- Two of these hold a brass wire guide in a steel plate, one from each side, and insulate it. The welding wire inside is live at about 36 V.
- Plate: 8 mm thick, hole 16.2 mm.
- Guide: M10 outside, with an 18 mm collar that presses on one bush. A nut, 16 mm across flats, presses on the other.
- Both bushes are the same piece.
- Load: the nut's clamping force; the wire's pull is small.
- Metal dust from grinding settles on everything.
- 600 a year.

Dust that conducts is the real risk, so the path over the surface counts more than the thickness. The flange is 34 mm across and 4 mm thick: from the guide's collar to the plate, dust has to bridge 8 mm of face and 4 mm of edge.

A spigot, 16 mm across, centres the bush in the plate's hole and puts 2.9 mm of wall round the thread. It is 3.8 mm long. Two of them in an 8 mm plate leave 0.4 mm between their ends, so the nut clamps the flanges on the plate and never spigot on spigot.

Phenolic laminate is turned from rod and parted off. It keeps its thickness under the nut, where a soft plastic would creep and let the guide come loose. The bore of 10.2 mm lets the M10 thread through, and a small chamfer leads the spigot in.

The model, in OpenSCAD:

```openscad
// Guide bush.

$fn = 96;

POST_T = 8;
GUIDE_BUSH_T = 4;
// (radius, z): the outside and the bore, each from the lower end up
GUIDE_BUSH = [
    [[7.5, 0.2 - POST_T / 2], [8, 0.7 - POST_T / 2], [8, 0], [17, 0], [17, GUIDE_BUSH_T]],
    [[5.1, 0.2 - POST_T / 2], [5.1, GUIDE_BUSH_T]]
];

// A turned piece along z, from two lists of (radius, z): its outside and its bore, each from the lower end up.
module lathe(shape) {
    outside = shape[0];
    bore = shape[1];
    rotate_extrude()
        polygon(concat(outside, [for (i = [len(bore) - 1 : -1 : 0]) bore[i]]));
}

module guide_bush() {
    lathe(GUIDE_BUSH);
}

guide_bush();
```
